In the cylinder that closes a log grapple, this part joins the piston to the eye that drives the clamp. It slides through a seal and guide made for 28 mm. From the piston's front face, the eye's end face lies 229 mm away and has an M20 x 1.5 thread 27 mm deep. The piston is 28 mm long with a 20 mm bore, has an O-ring inside that bore 10 mm from its front face, and is held by an M18 x 1.5 lock nut 18.5 mm high. The load is 39.2 kN pushing and 27 kN pulling, with up to 556 mm between the cylinder's pins. Mud and rain reach the exposed length, and 200 are needed a year.

The sliding surface decides the material: hardened shaft steel, bought ground and hard chromed at 28 mm, so only the two ends are turned. Over 556 mm it buckles at about 199 kN, five times the push.

At the rear a shoulder takes the piston's push. Behind it, a 19.96 mm seat 20 mm long centres the piston, and an M18 thread brings the stud to 50 mm, enough for the piston and the whole nut. The piston's O-ring passes clear over the thread and rides up an 18° cone onto the seat, so it isn't cut. The weakest section is the 15.7 mm thread relief: 27,000 / 194 = 139 MPa.

A taper beside the shoulder, 2.5 mm long and 1 mm deep, lets the rod seal slide on from this end. At the front, a 24 mm M20 stud screws into the eye until the shoulder seats, so the push doesn't pass through the thread.

The model, in CadQuery:

```python
"""Rod."""

import cadquery as cq

ROD_D = 28
SHUT_LENGTH = 376
BARREL_FROM = 54
BASE_SPIGOT = 7
PISTON_L = 28
STUD_D, STUD_L, STUD_RELIEF, EYE_STUD_D, EYE_STUD_L, EYE_STUD_RELIEF = 18, 50, (15.7, 4), 20, 24, (17.6, 4)
SPIGOT_D, SPIGOT_L, SPIGOT_LEAD_IN = 19.96, 20, 3  # the piston's O-ring passes clear over the thread and rides up this cone onto its seat
NECK_END = 58
PISTON_SHUT = BARREL_FROM + BASE_SPIGOT + PISTON_L
ROD_L = SHUT_LENGTH - NECK_END - PISTON_SHUT


def solid(outline):
    """Closes an outline along the axis."""
    return [(0, outline[0][1]), *outline, (0, outline[-1][1])]


ROD_R = ROD_D / 2
STUD_FROM = -SPIGOT_L - SPIGOT_LEAD_IN - STUD_RELIEF[1]
ROD_OUTLINE = [(STUD_D / 2 - 1.2, -STUD_L), (STUD_D / 2, -STUD_L + 1.2),
               (STUD_D / 2, STUD_FROM), (STUD_RELIEF[0] / 2, STUD_FROM), (STUD_RELIEF[0] / 2, STUD_FROM + STUD_RELIEF[1]),
               (STUD_D / 2, -SPIGOT_L - SPIGOT_LEAD_IN), (SPIGOT_D / 2, -SPIGOT_L), (SPIGOT_D / 2, 0),
               (ROD_R - 1, 0), (ROD_R, 2.5), (ROD_R, ROD_L - 0.5), (ROD_R - 0.5, ROD_L),
               (EYE_STUD_RELIEF[0] / 2, ROD_L), (EYE_STUD_RELIEF[0] / 2, ROD_L + EYE_STUD_RELIEF[1]), (EYE_STUD_D / 2, ROD_L + EYE_STUD_RELIEF[1]),
               (EYE_STUD_D / 2, ROD_L + EYE_STUD_L - 1.2), (EYE_STUD_D / 2 - 1.2, ROD_L + EYE_STUD_L)]

result = cq.Workplane("XZ").polyline(solid(ROD_OUTLINE)).close().revolve(360, (0, 0, 0), (0, 1, 0))
```
